- Function: the flexible element of a suspension joint, bonded between two concentric sleeves that share a mid-plane.
- Inner sleeve: 20 mm diameter, 38 mm long, 0.2 mm end chamfers. Its end faces are clamped and must stay bare.
- Outer sleeve: 21.5 mm long. The bore is 26.4 mm at the rims and 26.2 mm in the middle, with inner edges rounded to 1.2 mm. These are its sizes at cure: the next mould's shot closes the middle by 0.2 mm a side and so presses the ring.
- Radial load 2.8 kN both ways, with at most 1.2 mm of give.
- Twist 15° each way with at most 15 N·m; tilt 8° each way without the sleeves touching.
- Salt water must not reach the inner bond; ozone and -40 to 80 °C.
- The outer sleeve is not round outside: its flat 20.5 mm from the axis faces -X. The next mould must be able to find its angle from a mark that shows beyond the rim.
- 1,200,000 a year.

Soft in twist but stiff across the bolt: a thin bonded ring gives both. I use natural rubber of 55 Shore A with antiozonant, vulcanised between the primed sleeves.

The ring is 15.5 mm long between its groove floors. At a shear modulus of 0.8 MPa it takes about 0.65 N·m a degree as cured, or 10 N·m at 15°. Rubber shrinks as it cools and pulls on its bonds; the next shot presses the ring, which relieves them and raises the twist to about 0.7 N·m a degree, or 10.5 N·m at 15°. I estimate 0.8 mm of give at 2.8 kN, still to be tested.

A round-bottomed groove at each end, 1.8 mm wide, lets the rubber bulge and opens along the axis for the mould. On the outer side the rubber stops 2.1 mm below the rim, which leaves room for tilt.

On the inner sleeve a skin, 1 mm thick and thinning to 0.9 mm, runs to the chamfer. It covers the bond and leaves the clamp faces bare. A small rib on the skin ends 4.8 mm beyond the rim and marks the outer sleeve's angle.

The model, in FreeCAD:

```python
"""Rubber ring."""

from math import cos, radians, sin, tan

import FreeCAD as App
import Part
from FreeCAD import Vector

INNER_D, INNER_L = 20, 38  # inner sleeve, clamped by its end faces
INNER_CHAMFER = 0.2
OUTER_BORE, OUTER_L, BORE_DRAFT = 26.4, 21.5, 0.5
SKIN, SKIN_ROOT, SKIN_EDGE_R = 0.9, 1, 0.5  # keeps salt water off the bond
LIP = 0.4  # it runs out well below the outer sleeve's rim, which leaves room for full tilt under full load
RUBBER_L = 15.5  # between the floors of the grooves
PIP_D, PIP_R, PIP_ANGLE, PIP_TOP = 3, 10.1, 228, 15.5  # rib on the skin

skin, skin_top = INNER_D / 2 + SKIN_ROOT, INNER_L / 2 - INNER_CHAMFER
lip = OUTER_BORE / 2 - LIP
groove_r = (lip - skin) / 2
groove_z = RUBBER_L / 2 + groove_r
middle = OUTER_BORE / 2 - OUTER_L / 2 * tan(radians(BORE_DRAFT))
bond = middle + groove_z * tan(radians(BORE_DRAFT))


def fillet_top(solid, z):
    """Round the edges that lie at height z."""
    edges = [e for e in solid.Edges if e.BoundBox.ZMin > z - 0.01]
    return solid.makeFillet(SKIN_EDGE_R, edges)


pip_angle = radians(PIP_ANGLE)
pip = Part.makeCylinder(
    PIP_D / 2, PIP_TOP, Vector(PIP_R * cos(pip_angle), PIP_R * sin(pip_angle), 0)
)
pip = fillet_top(pip, PIP_TOP)

inside = Part.makePolygon([
    Vector(0, 0, 0),
    Vector(0, 0, skin_top),
    Vector(INNER_D / 2 + SKIN, 0, skin_top),
    Vector(skin, 0, groove_z),
])
groove = Part.Arc(
    Vector(skin, 0, groove_z),
    Vector(skin + groove_r, 0, RUBBER_L / 2),
    Vector(lip, 0, groove_z),
).toShape()
outside = Part.makePolygon([
    Vector(lip, 0, groove_z),
    Vector(bond, 0, groove_z),
    Vector(middle, 0, 0),
    Vector(0, 0, 0),
])
profile = Part.Face(Part.Wire(inside.Edges + [groove] + outside.Edges))

half = profile.revolve(Vector(0, 0, 0), Vector(0, 0, 1), 360)
half = fillet_top(half, skin_top)

bore = Part.makeCylinder(INNER_D / 2, INNER_L, Vector(0, 0, -INNER_L / 2))

ring = half.fuse(half.mirror(Vector(0, 0, 0), Vector(0, 0, 1)))
ring = ring.fuse(pip).cut(bore).removeSplitter()

result = ring
Part.show(result)
```
